In each channel of an eight-channel pipette this part displaces the air that draws the liquid: 12.5 mm of stroke must sweep 10 µL, with at most 0.24 µL of error, and 2.5 mm more blows out the last drop. It hangs from a bar with a 1.2 mm hole and a recess 2.5 mm across and 0.55 mm deep, where a leaf clip bears on it and needs 0.25 mm of lift above the bar. Below the recess's floor, a greased FKM O-ring, 1 mm in bore and cord, sits in a 2.75 mm gland with its lower side 39.05 mm down, or 39.85 mm when the manifold is off the handle, and the bore beyond narrows to 1.24 mm; drag is an estimated 0.7 N at most, the air carries water and ethanol vapour, the pipette is steamed at 121 °C, and 40,000 are needed a year.

The diameter follows from the volume: 10 µL over 12.5 mm is 0.8 mm², so 1.01 mm. The permitted 2.4% of volume is only 1.2% of diameter, or 0.012 mm, so the shank is ground after forming, and polished because it slides in rubber.

At 40,000 a year I head it cold from 304 stainless wire, which resists steam and vapour; turning so thin a shank from thicker bar would waste most of the metal. The head is 2.2 mm across and leaves a 0.5 mm ledge round the bar's hole. It is 0.8 mm thick, which fills the 0.55 mm recess and lifts the clip by 0.25 mm.

The shank is 43 mm long, so its end stays 3 mm below the seal even with the manifold off. The last 0.4 mm tapers to 0.7 mm and enters the O-ring without cutting it. The O-ring is squeezed by 1 - (2.75 - 1.01) / 2 = 0.13 mm.

Over 39 mm it would buckle at about 64 N, far above the drag.

The model, in CadQuery:

```python
"""Piston."""

import cadquery as cq

PISTON_D = 1.01
PISTON_L = 43
HEAD_D = 2.2
HEAD_T = 0.8


def turned(*points):
    """A body of revolution about z from (radius, height) corners."""
    return cq.Workplane("XZ").polyline(points).close().revolve(360, (0, 0, 0), (0, 1, 0))


def make_piston():
    r = PISTON_D / 2
    return turned(
        (0, -PISTON_L),
        (r - 0.15, -PISTON_L),
        (r, 0.4 - PISTON_L),
        (r, 0),
        (HEAD_D / 2, 0),
        (HEAD_D / 2, HEAD_T),
        (0, HEAD_T),
    )


result = make_piston()
```
